- Purpose: carries the drive for a robot's tool flange along the forearm, inside a rotating tube.
- At each end sits a hardened end piece with a 28 mm shoulder; the two shoulders are 830 mm apart.
- Each end piece enters by a 30 mm spigot. From the shoulder: 20 mm ground to 25.04 diameter, then 10 mm of straight knurl on 24.56 diameter, its teeth rising 0.2 more.
- The end pieces run in bearings 926 mm apart.
- The surrounding tube has a 34 mm bore and turns at its own speed.
- Torque: 9.3 N m peak, reversing. Speed: up to 3,325 rpm, which must stay well below whirling.
- 300 a year, lightly greased.

Whirling decides the section, not strength. A 28 x 2 tube on bearings 926 mm apart whirls at about 5,200 rpm, against 3,325 in use. A solid 15 mm bar would whirl near 2,100. The outside leaves 3 mm of air to the outer tube.

Precision S355 tube is already round and straight, so it is cut to 830 mm and only its ends are bored. Each seat has two steps. The first, 25.0 mm for 21 mm, grips the ground land with 0.04 mm of interference and centres the end piece. The second, 24.5 mm for the next 11 mm, lets the knurl cut its own splines, so no cross pin weakens the wall.

The thinnest wall is 1.5 mm, at the land. There 9.3 N m gives about 6 MPa of shear.

The model, in CadQuery:

```python
"""Core shaft. z runs backward from the wrist's centre: the tube's ends, where the two shoulders seat, lie at z = 129 and z = 959."""

import cadquery as cq

FOREARM = 1000
SPIGOT_L = 30
CORE_SPAN = (129, FOREARM - 41)
CORE_SIZE, LAND_L = (28, 24, 25, 24.5), 20  # outside, bore, seat of the land, seat of the knurl

low, high = CORE_SPAN
d, bore, land, knurl = CORE_SIZE
edge = 0.3

part = (
    cq.Workplane("XY", origin=(0, 0, low))
    .circle(d / 2)
    .circle(bore / 2)
    .extrude(high - low)
)
for end in ("<Z", ">Z"):
    part = part.faces(end).workplane().circle(knurl / 2).cutBlind(-(SPIGOT_L + 2))
    part = part.faces(end).workplane().circle(land / 2).cutBlind(-(LAND_L + 1))

result = part.faces("<Z or >Z").edges().chamfer(edge)
```
